On a spraying drone's motor pod, a flat nose sticks out from a round drum, and spray collects in the step. Two M3 threads also come out through the nose's top face and need covering. Design a fairing for that corner.

Take the rotor's axis and the nose's top face as datum. The drum has a 36 mm radius and rises 12 mm above the face. The nose is 44 mm wide and ends 56 mm from the axis, with 4 mm corners. The threads are 44 mm out and 18.3 mm either side of the middle.

The motor draws its cooling air through a gap that starts level with the drum's top, so stay below that. There are no screws free to hold the part, and it carries only wind and hose water. Fertiliser and sun are constant. 480 a year.

This is a small wedge with a hollow curve at its back and no load. PA12 nylon powder printing makes it without a tool, and it is dyed and glued to the pod.

It is 42 mm wide, so its solid sides lie over both M3 holes; their outer edges are 19.8 mm from the middle. A width of 40 mm gives only 0.2 mm of cover outside each hole, and a powder print's tolerance of about 0.3 mm and a slight shift in gluing can leave a hole partly open to the spray. 42 mm gives 1.2 mm of cover and still ends 1 mm inside the nose's sides. Its back follows the drum at a 36.3 mm radius, leaving 0.3 mm for fit. The front ends 55 mm from the axis, 1 mm short of the nose's edge, with the same 4 mm corners.

The top slopes from 3 mm high at the front to just under 11 mm at the rear corners. It sheds water and stays below the 12 mm drum, clear of the air gap. A pocket of 14 × 28 mm, 2 mm deep, lightens the underside between the screw holes and leaves a flat rim for the glue.

CAD program (OpenSCAD, mm):

```openscad
// Lamp hood.

$fn = 96;

POD_D = 72;
POD_NOSE = 56;
HOOD_W = 42;   // 1.2 past the outer edge of each M3 hole
HOOD_H = [11, 3];

front = POD_NOSE - 1;
back = POD_D / 2 - 7;
slope = atan2(HOOD_H[0] - HOOD_H[1], front - back);
corner_r = 4;
hollow_r = 2;
eps = 0.01;

module outline() {
    difference() {
        hull() {
            translate([back, -HOOD_W / 2])
                square([front - back - corner_r, HOOD_W]);
            for (side = [-1, 1])
                translate([front - corner_r, side * (HOOD_W / 2 - corner_r)])
                    circle(r = corner_r);
        }
        circle(r = POD_D / 2 + 0.3, $fn = 360);
    }
}

module hood() {
    difference() {
        linear_extrude(height = HOOD_H[0] + 1)
            outline();

        // sloping top
        translate([front, 0, HOOD_H[1]])
            rotate([0, slope, 0])
                translate([-40, -HOOD_W / 2 - 1, 0])
                    cube([50, HOOD_W + 2, HOOD_H[0] + 1]);

        // hollow
        translate([POD_D / 2 + 9.5, 0, -eps])
            linear_extrude(height = HOOD_H[1] - 1 + eps)
                offset(r = hollow_r)
                    square([14 - 2 * hollow_r, HOOD_W - 14 - 2 * hollow_r], center = true);
    }
}

hood();
```
